The lift mast of a pallet stacker stands on two support legs. This part joins the mast's near side to the near leg and to the chassis wall.

Measured forward (x) from the mast's fork side and up (z) from the floor:
- The leg's flat steel top is at z = 76 and reaches 25 mm outward past the mast rail's flat side. The chassis wall's face is at x = 170.
- The mast rail's flat side covers x = 0 to 100, from z = 76 upward. A roller runs on the inside of its web between x = 44 and 56, and its flange starts at x = 85. Shims fill a gap of 2 mm between the rail's flat side and this part.
- The lowered carriage fills the space behind x = -35 above z = 85.
- A limit switch bracket is held by M6 screws at (48, 213) and (62, 170).
- Worst load: 7.5 kN m from the mast, tipping it toward the forks, with 8 kN upward.
- The leg bends at 6.2 kN m near x = -30, for 600,000 lifts.
- The mast must be set plumb at assembly and be removable.
- 200 a year.

The joint must be stiff and adjustable, and it must not start a crack in the leg. I cut it from 15 mm S355 plate and weld it to leg and wall.

The holes lie on x = 70, clear of the roller's track and the flange. Four 14.5 mm holes let M12 screws shift while the mast is set. Two 16 mm dowels, reamed together with the rail afterwards, carry the load. They stand 555 mm apart: 7.5 / 0.555 = 13.5 kN across and 4 kN up make 14 kN each, or 70 MPa.

The foot is 208 mm long. A bevel of 12 mm x 45° on its inner side leaves a 2.6 mm land beside the broken outer edge, so the weld goes right through. The leg's bending enters at the foot's rear end, so the edge there follows an arc of R30, and the weld carries it on until it runs out into the leg's top. Plate and weld are then ground lengthwise to the arc until no weld toe is left, and crack tested: a toe left there could start a crack within the 600,000 lifts. The weld on the inner side is ground flush, as the rail stands only 2 mm away. The arc also passes the lowered carriage's corner by 5 mm. Two tapped M6 holes take the switch bracket.

The model, in FreeCAD:

```python
"""Near mast cheek. x and z are measured as in the brief; y = 0 is its inner face, 2 mm outside the mast rail's flat side."""

import math

import FreeCAD as App
import Part
from FreeCAD import Vector

NOSE = Vector(1, 0, 0)
FAR = Vector(0, 1, 0)
NEAR = Vector(0, -1, 0)
EDGE_BREAK = 0.4  # on the plate's cut edges
TIGHT = 0.02


def flank(spots, y):
    """Places of a pattern on a face that looks sideways."""
    return [Vector(x, y, z) for x, z in spots]


LEG_Z = 31
LEG_H = 45
LEG_TOP = LEG_Z + LEG_H
BODY_X = 170
CHEEK_T, CHEEK_X, CHEEK_TOP, CHEEK_TOE, CHEEK_KNEE, CHEEK_KNEE_R = 15, 35, 790, -38, (-32, 130), 3
RUN_OUT_X, RUN_OUT_R = -48, 30  # the toe and its weld run out into the leg's top in one arc, 5 clear of the lowered carriage
CHEEK_BEVEL = 12  # at 45 degrees on the inner side of its foot, for welding right through to the leg
MAST_JOINT_X = 70  # beside the track of the roller on the inside of the rail's web
MAST_SCREWS, MAST_SCREW_HOLE = [(MAST_JOINT_X, z) for z in (115, 290, 650, 750)], 14.5  # ISO 273 coarse, for the two weldments' tolerance
MAST_DOWELS = [(MAST_JOINT_X, z) for z in (145, 700)]
MAST_DOWEL_D = 16
FOOT_BRACKET_SCREWS = [(48, 213), (62, 170)]


def holes(spots, way, d, depth):
    """Holes into a face that looks along way."""
    return [Part.makeCylinder(d / 2, depth, spot, way * -1) for spot in spots]


def seats(spots, way, d, depth):
    """Holes for pins and spigots, with a lead-in."""
    corners = [(0, 0), (d / 2 + 0.6, 0), (d / 2, -0.6), (d / 2, -depth), (0, -depth), (0, 0)]
    tools = []
    for spot in spots:
        profile = Part.makePolygon([spot + NOSE * r + way * h for r, h in corners])
        tools.append(Part.Face(profile).revolve(spot, way, 360))
    return tools


def round_corner(sheet, x, z, radius):
    """Rounds the corner of the sheet's outline that is nearest to (x, z)."""
    middle = Vector(x, CHEEK_T / 2, z)
    corner = min(sheet.Edges, key=lambda e: e.CenterOfMass.distanceToPoint(middle))
    return sheet.makeFillet(radius, [corner])


def cut_edges(sheet):
    """The cut edges on both sides of the sheet; round holes are left out."""
    return [e for e in sheet.Edges
            if min(abs(e.CenterOfMass.y), abs(e.CenterOfMass.y - CHEEK_T)) < 0.001 and not e.isClosed()]


def make_far_mast_cheek(edge=EDGE_BREAK):
    """Stands on a leg and holds the mast by its side; an edge of 0 leaves the blank as cut."""
    # the run-out arc meets the toe's end and the slope above the knee
    centre = Vector(RUN_OUT_X, 0, LEG_TOP + RUN_OUT_R)
    toe_end = Vector(CHEEK_TOE, 0, centre.z - math.sqrt(RUN_OUT_R**2 - (CHEEK_TOE - RUN_OUT_X)**2))
    knee = Vector(CHEEK_KNEE[0], 0, CHEEK_KNEE[1])
    slope = Vector(5, 0, 150) - knee
    slope.normalize()
    offset = knee - centre
    along = offset.dot(slope)
    knee_end = knee + slope * (math.sqrt(along**2 - offset.dot(offset) + RUN_OUT_R**2) - along)

    lines = Part.makePolygon([
        toe_end,
        Vector(CHEEK_TOE, 0, LEG_TOP),
        Vector(BODY_X, 0, LEG_TOP),
        Vector(BODY_X, 0, CHEEK_TOP),
        Vector(CHEEK_X, 0, CHEEK_TOP),
        Vector(CHEEK_X, 0, 150),
        Vector(5, 0, 150),
        knee_end,
    ])
    run_out = Part.Arc(knee_end, centre + NOSE * RUN_OUT_R, toe_end).toShape()
    side = Part.Face(Part.Wire(lines.Edges + [run_out]))
    cheek = side.extrude(FAR * CHEEK_T)
    for x, z, radius in [(CHEEK_X, CHEEK_TOP, 5), (CHEEK_X, 150, 15), (5, 150, 10), (knee_end.x, knee_end.z, CHEEK_KNEE_R)]:
        cheek = round_corner(cheek, x, z, radius)

    cheek = cheek.cut(holes(flank(MAST_SCREWS, CHEEK_T), FAR, MAST_SCREW_HOLE, CHEEK_T))
    cheek = cheek.cut(seats(flank(MAST_DOWELS, CHEEK_T), FAR, MAST_DOWEL_D - TIGHT, CHEEK_T))
    if edge:
        cheek = cheek.makeChamfer(edge, cut_edges(cheek))
        bevel = Part.Face(Part.makePolygon([
            Vector(CHEEK_TOE, 0, LEG_TOP),
            Vector(CHEEK_TOE, CHEEK_BEVEL, LEG_TOP),
            Vector(CHEEK_TOE, 0, LEG_TOP + CHEEK_BEVEL),
            Vector(CHEEK_TOE, 0, LEG_TOP),
        ]))
        cheek = cheek.cut(bevel.extrude(NOSE * (BODY_X - CHEEK_TOE)))
    return cheek


edge = EDGE_BREAK

cheek = make_far_mast_cheek(edge).mirror(Vector(0, 0, 0), FAR)
cheek = cheek.cut(holes(flank(FOOT_BRACKET_SCREWS, -CHEEK_T), NEAR, 6, CHEEK_T))

result = cheek
Part.show(result)
```
